- Seals the joint between a robot's water main and its water cannon.
- Lies between two flat steel flanges, concentric with the pipe: 220 outside, 104 bore, eight holes of 18 on a 180 circle for M16 bolts.
- The flanges are to end 2 apart when tightened.
- Fresh or dirty water at up to 16 bar, 80 litres a second; frost and a hot surround.
- The cannon's recoil of 3.6 kN rocks the joint.
- It is taken apart when a cannon is exchanged, sometimes outdoors by one person.
- 40 a year.

EPDM stands water, weather and heat, and it is soft enough to seal plain flat flanges. It is cut by laser from sheet 2 mm thick; at 40 a year a punching die would not pay. A 2.5 mm sheet would be too thick for the 2 mm gap. Rubber keeps its volume: squeezed by 20%, its 265 cm² would have to spread to 331, and the flanges offer only 279 round the bolts. The rest would be pressed out, some 5 mm into the bore and past the rim, or the sheet would hold the flanges more than 2 mm apart.

The pull of the bolts keeps it pressed on when the recoil rocks the flanges. 15 kN in each bolt puts 4.5 MPa on the face. Water at 16 bar takes off 0.5, and the recoil, 0.24 m above the joint, another 0.5 at the bore. The 3.5 MPa left are twice the water's 1.6.

The gasket covers the full face, 218 mm across, and has the eight 18 mm bolt holes. A narrow ring inside the bolts would seal as well, but it would have to be centred by hand while the cannon is lowered. This one is centred by the bolts.

Its bore is 106 mm, 1 mm back from the flange bore all round, so that the edge of the 2 mm sheet, squeezed by a few per cent, has room to bulge before it stands in the flow. The outside stays 1 mm within the flanges.

The model, in build123d:

```python
"""Flange gasket."""

import math
from build123d import *

CLEAR = {3: 3.4, 4: 4.5, 5: 5.5, 6: 6.6, 8: 9, 10: 11, 12: 12.5, 16: 18}
FLANGE_D = 220
FLANGE_PCD = 180
GASKET_FREE = 2  # as thick as the gap: rubber keeps its volume, and a thicker sheet has no room to spread


def ring(count, pcd, start=0):
    return [(pcd / 2 * math.cos(a := math.radians(start + 360 * k / count)), pcd / 2 * math.sin(a)) for k in range(count)]


def spot(origin, z=(0, 0, 1), x=None):
    return Location(Plane(origin, x_dir=x, z_dir=z))


def wire(points):
    """A closed outline through (x, y); a third number rounds that corner or, if negative, chamfers it."""
    corners, edges = [], []
    for k, p in enumerate(points):
        at, size = Vector(*p[:2]), p[2] if len(p) > 2 else 0
        a, b = ((Vector(*q[:2]) - at).normalized() for q in (points[k - 1], points[(k + 1) % len(points)]))
        half = math.radians(a.get_angle(b)) / 2
        back = size / math.tan(half) if size > 0 else -size
        corners.append((at + a * back, at + (a + b).normalized() * (size / math.sin(half) - size) if size > 0 else None, at + b * back))
    for k, (start, middle, end) in enumerate(corners):
        for p, q in ((corners[k - 1][2], start), (start, end)):
            if (q - p).length > 1e-6:
                edges.append(Edge.make_three_point_arc(p, middle, q) if p is start and middle is not None else Edge.make_line(p, q))
    return Wire(edges)


def sketch(plane, outline, cutouts=(), holes=()):
    """An outline (or a diameter) less cutouts and round holes (x, y, d)."""
    circle = lambda x, y, d: Wire.make_circle(d / 2, Plane((x, y, 0)))
    with BuildSketch() as drawn:
        add(Face(wire(outline) if isinstance(outline, list) else circle(0, 0, outline), [*map(wire, cutouts), *(circle(*h) for h in holes)]))
    return plane * drawn.sketch


def plate(plane, thickness, outline, cutouts=(), holes=(), mode=Mode.ADD):
    extrude(sketch(plane, outline, cutouts, holes), thickness, dir=plane.z_dir, mode=mode)


def sized(points, d):
    return [(*p[:2], d) for p in points]


def drill(holes):
    """A blind hole ends in the drill's point, three pitches under its thread."""
    tools = []
    for h in holes:
        core, end = (h.d - h.pitch) / 2, h.depth + 3 * h.pitch
        foot = [(core, h.depth)] * bool(h.pitch) + [(core, end), (0, end + 0.6 * core)] if h.blind else [(0, h.depth)]
        profile = Face(wire([(0, -0.5), (h.d / 2, -0.5), *[(h.d / 2, h.depth)] * (bool(h.pitch) or not h.blind), *foot]))
        tools.append(spot(h.at, h.along) * Solid.revolve(Plane.XZ * profile, 360, Axis.Z))
    add(tools, mode=Mode.SUBTRACT)


plane = Plane.XY
thickness = GASKET_FREE
outline = FLANGE_D - 2
cutouts = ()
holes = [(0, 0, 106), *sized(ring(8, FLANGE_PCD, 22.5), CLEAR[16])]
drilled = ()

with BuildPart() as piece:
    plate(plane, thickness, outline, cutouts, holes)
    if drilled:
        drill(drilled)

result = piece.part
```
